Design one layer of a wound stator tooth for a servo motor. Twelve teeth, each a pack 72.8 mm long, close into a ring round a 25.2 mm rotor and are held by an aluminium housing bored 48 JS7, which must still grip at 125 °C. The flux reverses at up to 667 Hz, and peak torque puts about 26 N sideways on each tooth. The coil lies between 14.85 and 20.6 mm from the motor's axis, over 0.35 mm film folded to a 0.7 mm outside radius. An end insulator locates on the pack by a 1.35 mm peg at 22 mm radius. About 25 million layers are needed a year.

At 667 Hz solid iron would overheat from eddy currents, so each layer is 0.35 mm M270-35A, punched from strip with an insulating bonding coat. Stamping is the only sensible process for 25 million.

The outside arc is 48.09 mm in diameter. Aluminium outgrows steel by about 0.058 mm up to 125 °C, so some 0.03 mm of grip remains. The bore is 26 mm, which gives a 0.4 mm running gap.

The tooth is 3.4 mm wide and widens to a 5.2 mm shoe, leaving about 1.6 mm between neighbouring shoes. The yoke carries half the tooth's flux each way and is still 2.3 mm deep at the joint, against the 1.7 mm of half a tooth. A 0.85 mm rib on one edge lies in the next segment's 1 mm groove and lines up the ring. The corners between tooth and yoke have the film's 0.7 mm radius, and a 1.5 mm hole takes the peg.

The part in build123d (millimetres):

```python
"""Stator segment. One lamination of a tooth with its share of the yoke; the rib on one edge lies in the next segment's groove."""

from math import cos, radians, sin, tan
from build123d import *

DRAFT = 1
STATOR_SHRINK = 0.09
BORE_D = 48
TEETH = 12
SHEET_T = 0.35
STATOR_BORE, TOOTH_W, YOKE_X, KEY_RIB_R, KEY_RIB_D = 26, 3.4, 21, 22.9, 1
SHOE_ROOT_X, SHOE_TIP_X, SHOE_W = 14.45, 13.4, 5.2
PEG_X = 22
PEG_HOLE = 1.5
TOOTH_PLAY = 0.15
LINER_T = 0.35


def polar(r, angle):
    return r * cos(radians(angle)), r * sin(radians(angle))


def lean(length, angle=DRAFT):
    return length * tan(radians(angle))


half = 180 / TEETH
side = [(STATOR_BORE / 2 - 1, SHOE_W / 2), (SHOE_TIP_X, SHOE_W / 2), (SHOE_ROOT_X, TOOTH_W / 2), (YOKE_X, TOOTH_W / 2),
        (YOKE_X, lean(YOKE_X, half)), polar(BORE_D, half)]
with BuildPart() as segment:
    with BuildSketch() as outline:
        Polygon(*[(x, -y) for x, y in side], *side[::-1], align=None)
        Circle((BORE_D + STATOR_SHRINK) / 2, mode=Mode.INTERSECT)
        Circle(STATOR_BORE / 2, mode=Mode.SUBTRACT)
        fillet(outline.vertices().filter_by(lambda v: abs(v.X - YOKE_X) < 0.01 and abs(v.Y) < TOOTH_W), 2 * LINER_T)
        with Locations(polar(KEY_RIB_R, half)):
            Circle((KEY_RIB_D - TOOTH_PLAY) / 2)
        with Locations(polar(KEY_RIB_R, -half)):
            Circle(KEY_RIB_D / 2, mode=Mode.SUBTRACT)
        with Locations((PEG_X, 0)):
            Circle(PEG_HOLE / 2, mode=Mode.SUBTRACT)
    extrude(amount=SHEET_T)

result = segment.part
```
